Six sprung wheel arms carry a delivery robot. Above each, a post under the deck must centre the coil spring and give the arm's rubber buffer something to strike. Heights are measured down from the deck's underside.
- Deck: 4 mm thick, with a 6.6 mm hole on the post's axis.
- Spring: 35 mm outside, wire 3.5 or 4.5 mm, standing between the deck and the arm at 83 mm. Its lower end moves up to 3 mm sideways as the arm swings.
- Buffers: tips at 63 mm on four arms and 66 mm on two. They must be struck after 7 and 10 mm of travel.
- The tip's flat is about 7 mm across and wanders up to 5 mm.
- Buffer force up to 1,000 N.
- One design for all six places; 9,000 a year.

Both buffers ask for the same foot: 63 − 7 and 66 − 10 are each 56 mm, so one length serves all six arms. I turn it from 6061 bar; it is round throughout, and 1,000 N on a 20 mm stem is only 3 MPa, or about 10 when it lands 5 mm off the middle.

The top 10 mm is a 25 mm spigot. The heavier spring is 26 mm inside, so it is centred with 0.5 mm a side. The post cannot stay that thick, because the coils lean as the arm swings and would rub. Below the spigot a 45 degree cone brings it down to 20 mm, which leaves 3 mm a side. The flat foot, 19 mm across inside its chamfer, still covers the buffer's flat tip when that has wandered 5 mm.

One M6 thread, 14 mm deep in an 18 mm hole, takes a screw through the deck. The ends of spigot and stem have 0.5 mm chamfers, and the cone leads the spring on to the spigot.

The model, in OpenSCAD:

```openscad
// Spring post. Hangs under the deck, which lies on z = 0: its spigot centres a spring, and its foot is the buffer's anvil.

$fn = 96;
eps = 0.01;

chamfer = 0.5;  // on turned ends
buffer_d = 25;

// [diameter, length]
spigot = [buffer_d, 10];
stem = [20, 56];
thread = [6, 14];
drill = [5, 18];

taper = (spigot[0] - stem[0]) / 2;

module hole(size, depth) {
    translate([0, 0, -depth])
        cylinder(d = size, h = depth + eps);
}

module post() {
    rotate_extrude()
        polygon([
            [0, 0],
            [spigot[0] / 2 - chamfer, 0],
            [spigot[0] / 2, -chamfer],
            [spigot[0] / 2, -spigot[1]],
            [stem[0] / 2, -spigot[1] - taper],
            [stem[0] / 2, chamfer - stem[1]],
            [stem[0] / 2 - chamfer, -stem[1]],
            [0, -stem[1]]
        ]);
}

difference() {
    post();
    for (bore = [thread, drill])
        hole(bore[0], bore[1]);
}
```
